- Closes the top of a suction canister, holds the fan down and lets its air out.
- Datum: the canister's upper rim, 64 mm outside with a 56 mm bore.
- The fan is 55.6 mm across, with a 50 mm air duct. Its upper end is 13.2 mm below the rim.
- A rubber ring, 50 mm inside and 2 mm thick, lies on the fan's edge and must be squeezed by about a fifth.
- Two self-tapping screws, size 2.9, come in through the canister's wall from opposite sides, 7 mm below the rim.
- The fan's 3 mm lead leaves through the part, near the middle.
- The impeller turns at 30,000 rpm, so fingers must stay out.
- It is removed for cleaning.
- Outdoors, under a roof. 20 a year.

Grille, plug and ring seat belong together here, and for 20 a year a mould wouldn't pay. I sinter the cap in one piece from PA12 powder.

A 3 mm disc, 64 mm across, lies on the rim. Below it a 55.4 mm spigot fits the bore with 0.6 mm of play and reaches down 11.6 mm. That leaves 1.6 mm above the fan for the 2 mm ring: a squeeze of a fifth, which seals the fan and presses it down without a screw of its own. A 50 mm nose, 1 mm longer, keeps the ring centred and stays 0.6 mm clear of the fan.

The spigot is bored to 44 mm, so its wall is 5.7 mm thick. The two side screws cut their threads in that, in 2.3 mm pilot holes.

Six slots, 5 mm wide with 2 mm bars between them, keep fingers out and still leave about 1,000 mm² for the air. The fan's lead passes through one of the middle slots.

CAD program (CadQuery, mm):

```python
"""Fan cap."""

import cadquery as cq

CAN_TOP_D = 64
CAN_SEAT = 56
CAN_H = 200
FAN_CAP_SPIGOT = 11.6
FAN_CAP_T = 3
FAN_CAP_SCREW = 193
FAN_RING, FAN_RING_CORD = 50, 2  # ISO 3601 O-ring, squeezed by a fifth
PILOT = {2.9: 2.3, 4.2: 3.2}

top = cq.Workplane("XY").circle(CAN_TOP_D / 2).extrude(FAN_CAP_T)
spigot = cq.Workplane("XY").circle((CAN_SEAT - 0.6) / 2).extrude(-FAN_CAP_SPIGOT)
ring_seat = (
    cq.Workplane("XY")
    .circle(FAN_RING / 2)
    .extrude(-(FAN_CAP_SPIGOT + FAN_RING_CORD / 2))
)
bore = cq.Workplane("XY").circle(44 / 2).extrude(-(FAN_CAP_SPIGOT + FAN_RING_CORD))
grille = (
    cq.Workplane("XY")
    .rarray(1, 7, 1, 6)
    .rect(50, 5)
    .extrude(FAN_CAP_T)
    .intersect(cq.Workplane("XY").circle(21).extrude(FAN_CAP_T))
)
screws = (
    cq.Workplane("YZ", origin=(-CAN_SEAT / 2, 0, FAN_CAP_SCREW - CAN_H))
    .circle(PILOT[2.9] / 2)
    .extrude(CAN_SEAT)
)

cap = top.union(spigot).union(ring_seat).cut(bore).cut(grille).cut(screws)

result = cap
```
